- Carries R32 from one row of a coil's tubes to the next; three in each air conditioner, 900 a year.
- Datum: the plane of the two tube mouths that it joins. Their axes are parallel and 16.5 mm apart.
- Each mouth is a socket of 7.1 mm bore, 6 mm deep, for brazing. It takes 7 mm tube, or 6 mm tube in a copper ferrule of 6.1 mm bore.
- Room: 17 mm out from the mouths.
- Design pressure 50 bar.
- Damp air; the coil's vibration is slight.

The turn is tight: 16.5 mm between axes leaves a bend radius of 8.24 mm. In 7 mm tube the outer wall would stretch by 3.5/8.24 = 42%, about where soft copper splits. In 6 mm tube it is 3/8.24 = 36%, so I take that and let ferrules fill the sockets.

The tube is soft copper with a 0.6 mm wall, bent over a mandrel so that it stays round.

On the outside of the bend the wall thins to about 0.6/1.36 = 0.44 mm. At 50 bar the stress there is 5 x 5.56/(2 x 0.44) = 32 MPa, against some 210 MPa of strength.

Each leg has 11 mm of straight: 6 mm for the brazed lap and 5 mm outside the mouth, where the torch and rod reach the joint. The bend then ends 16.2 mm from the mouths, inside the room given.

The part in OpenSCAD (millimetres):

```openscad
// Crossover bend.

$fn = 96;

TUBE_PITCH = 21;
ROW_PITCH = 12.7;
CROSS_PITCH = norm([ROW_PITCH, TUBE_PITCH / 2]);
SOCKET = 6;
RETURN_OUT = 5;
CROSSOVER_D = 6;
LINE_WALL = 0.6;
eps = 0.01;

d = CROSSOVER_D;
wall = LINE_WALL;

module tube_section() {
    difference() {
        circle(d = d);
        circle(r = d / 2 - wall);
    }
}

// Two legs along z, from ends to straight_to, where a half turn joins them.
module u_turn(span, ends, straight_to) {
    r = span / 2;

    for (x = [-r, r])
        translate([x, 0, ends])
            linear_extrude(height = straight_to - ends + eps)
                children();

    translate([0, 0, straight_to])
        rotate([90, 0, 0])
            rotate_extrude(angle = 180)
                translate([r, 0])
                    children();
}

module return_path(span) {
    u_turn(span, -SOCKET, RETURN_OUT)
        children();
}

return_path(CROSS_PITCH)
    tube_section();
```
